A side gauge on a press die has an upright plate, 15 mm thick and 76 mm deep, with a roller on one side over which 5 kg blanks are slid. This part is the base to which that plate is welded, on edge, along the middle and starting at the blank's edge line. Below is a milled pad, 70 mm wide and 123 mm deep from the same line, with two M8 threads 52 mm out from the line and 43 mm apart across it. On the blank's side, 4 mm inside the line, a wall rises 30 mm above the pad. The gauge must be adjustable by 3 mm toward and away from the blank, and both screws must take a key with the upright in place. Forty a year; oily surroundings.

With 50 N on the roller, strength hardly matters. What decides the shape is room for weld and screws.

I use 10 mm S235 plate, laser cut to 68 x 84 mm. The width stays within the pad. The length runs 8 mm past the back of the upright, so a weld can go round its end.

Two slots, 9 mm wide and 22 long, point toward the blank and let the gauge move 6.5 mm away from it on its screws. Toward the blank the foot meets the wall after 4 mm, which still covers the 3 mm needed. Across the foot, a 16 mm washer reaches to 13.5 mm from the middle and the upright to 7.5, which leaves 6 mm for the weld fillet. Outside each slot 8 mm of plate remains. Corners are R3. The foot is tumbled after cutting, and blackened once it is welded.

CAD program (FreeCAD, mm):

```python
"""Gauge foot."""

import FreeCAD as App
import Part
from FreeCAD import Vector

FOOT_W = 68
FOOT_L = 84
FOOT_T = 10
FOOT_SLOT_AT = 52
FOOT_SLOT_PITCH = 43
SLOT_L = 22
METRIC = {6: (1, 10, 5, 6.6, 11), 8: (1.25, 13, 6, 9, 15), 10: (1.5, 16, 8, 11, 18), 12: (1.75, 18, 10, 13.5, 20), 16: (2, 24, 14, 17.5, 26)}
SIDES = (-1, 1)
FOOT_SLOTS = [(s * FOOT_SLOT_PITCH / 2, FOOT_SLOT_AT) for s in SIDES]


def slot(x, y, length, width, depth):
    r = width / 2
    h = length / 2 - r
    a = Vector(x + r, y - h, 0)
    b = Vector(x + r, y + h, 0)
    c = Vector(x - r, y + h, 0)
    d = Vector(x - r, y - h, 0)
    outline = Part.Wire([
        Part.LineSegment(a, b).toShape(),
        Part.Arc(b, Vector(x, y + h + r, 0), c).toShape(),
        Part.LineSegment(c, d).toShape(),
        Part.Arc(d, Vector(x, y - h - r, 0), a).toShape(),
    ])
    return Part.Face(outline).extrude(Vector(0, 0, depth))


foot = Part.makeBox(FOOT_W, FOOT_L, FOOT_T, Vector(-FOOT_W / 2, 0, 0))
foot = foot.makeFillet(3, [e for e in foot.Edges if e.BoundBox.ZLength > FOOT_T / 2])
for x, y in FOOT_SLOTS:
    foot = foot.cut(slot(x, y, SLOT_L, METRIC[8][3], FOOT_T))

result = foot
Part.show(result)
```
